Four steel pins cross a robot's lower link, and each carries the eye of a cylinder or spring strut midway between the link's two side plates. A spacer on either side of each eye keeps it there.

- Pin: 15.97 mm in diameter.
- Eye: 21 mm wide, centred between the plates.
- The plates' inner faces are 76 mm apart.
- The eye swings on the pin and must not be pinched.
- Side load is slight; the eye's pull goes into the pin.
- The pin is pushed through plate, spacer and eye by hand, with little view of the holes.
- The weight rides on a moving arm.
- 400 a year.

Each side leaves (76 − 21)/2 = 27.5 mm between eye and plate. I make the spacer 27.3 mm long, so 0.2 mm of play on each side lets the eye swing freely and still keeps it central.

The pin carries the load and the spacer only floats on it. A 16.5 mm bore gives half a millimetre of play, which helps when the pin is pushed in half blind, and the edges are broken by 0.3 mm.

Since only a slight side push reaches it, aluminium is strong enough and saves weight on the arm. An outside diameter of 22 mm leaves a 2.75 mm wall. The piece is turned and parted off from tube, which suits 400 a year.

The model, in CadQuery:

```python
"""Pin spacer."""

import cadquery as cq

CHEEK_Y = 38
PIN_D = 16
EYE_W = 21

bore = PIN_D + 0.5
outside = 22
length = CHEEK_Y - EYE_W / 2 - 0.2
edge = 0.3

result = (
    cq.Workplane("XY")
    .circle(outside / 2)
    .circle(bore / 2)
    .extrude(length)
    .edges("%CIRCLE")
    .chamfer(edge)
)
```
